The hinge pin of a pair of locking kitchen tongs. It must hold two arms together for good and still let them swing.

- The outer arm's sides are 21.8 mm apart over their outer faces. The inner arm's sides lie inside them, 20 mm over their own outer faces. All are 0.8 mm sheet with 3.1 mm holes.
- Between them sits a plastic hinge core with a 3.2 mm bore.
- Along the pin the stack needs about 0.1 mm of play.
- A hard pull on the lock puts 50 N on the pin through the core, across its axis. When locked, each arm loads it with about 40 N.
- The ends lie where fingers pass, so they must be low and smooth.
- It goes in last, from one side, and is washed with the tongs.
- 300,000 a year.

A plain headed rivet is enough, in stainless 304 for the wash. It is cold headed from wire, and its tail is rolled over at assembly.

The shank is 3.0 mm, which leaves 0.1 mm in the arms' holes. Taking the 50 N as one point load in the middle of a 21 mm span gives 50 x 21/4 = 262 N mm. On a section modulus of 2.65 mm³ that is about 100 MPa, and the real load is spread along the core.

The length between head and tail is 21.9 mm: the 21.8 mm stack plus 0.1 mm, so the arms stay free. The head is a low dome, 5.2 mm across and 1.1 mm high.

The tail has a 2 mm bore, 1.8 mm deep. It leaves a 0.5 mm wall that rolls outward easily, with little swelling of the shank in the holes. The shape is the finished state, with the tail rolled to 4.4 mm across and 0.6 mm high.

The part in CadQuery (millimetres):

```python
"""Rivet."""

import math

import cadquery as cq

SHEET = 0.8
INNER_W = 20
LOBE_GAP = 0.1
OUTER_W = INNER_W + 2 * (SHEET + LOBE_GAP)
RIVET_HEAD_D, RIVET_HEAD_H, RIVET_RIM = 5.2, 1.1, 0.3
PLAY = 0.1
RIVET_GRIP = OUTER_W + PLAY  # set to height over the lobes and bushings, so that the arms swing freely
RIVET_D, RIVET_TAIL_D, RIVET_TAIL_H, RIVET_BORE, RIVET_BORE_L = 3, 4.4, 0.6, 2, 1.8

top, r, bore = RIVET_GRIP / 2, RIVET_D / 2, RIVET_BORE / 2

# the dome is a spherical cap, level at the axis
dome_h = RIVET_HEAD_H - RIVET_RIM
dome_r = ((RIVET_HEAD_D / 2) ** 2 + dome_h**2) / (2 * dome_h)
half = math.asin(RIVET_HEAD_D / 2 / dome_r) / 2
dome_mid = (dome_r * math.sin(half), top + RIVET_HEAD_H - dome_r * (1 - math.cos(half)))

rivet = (
    cq.Workplane("XZ")
    .moveTo(0, top + RIVET_HEAD_H)
    .threePointArc(dome_mid, (RIVET_HEAD_D / 2, top + RIVET_RIM))
    .lineTo(RIVET_HEAD_D / 2, top)
    .lineTo(r, top)
    .lineTo(r, -top)
    .lineTo(RIVET_TAIL_D / 2, -top)
    .threePointArc(((RIVET_TAIL_D / 2 + bore) / 2, -top - RIVET_TAIL_H), (bore, -top))
    .lineTo(bore, RIVET_BORE_L - top)
    .lineTo(0, RIVET_BORE_L - top)
    .close()
    .revolve(360, (0, 0, 0), (0, 1, 0))
)

result = rivet
```
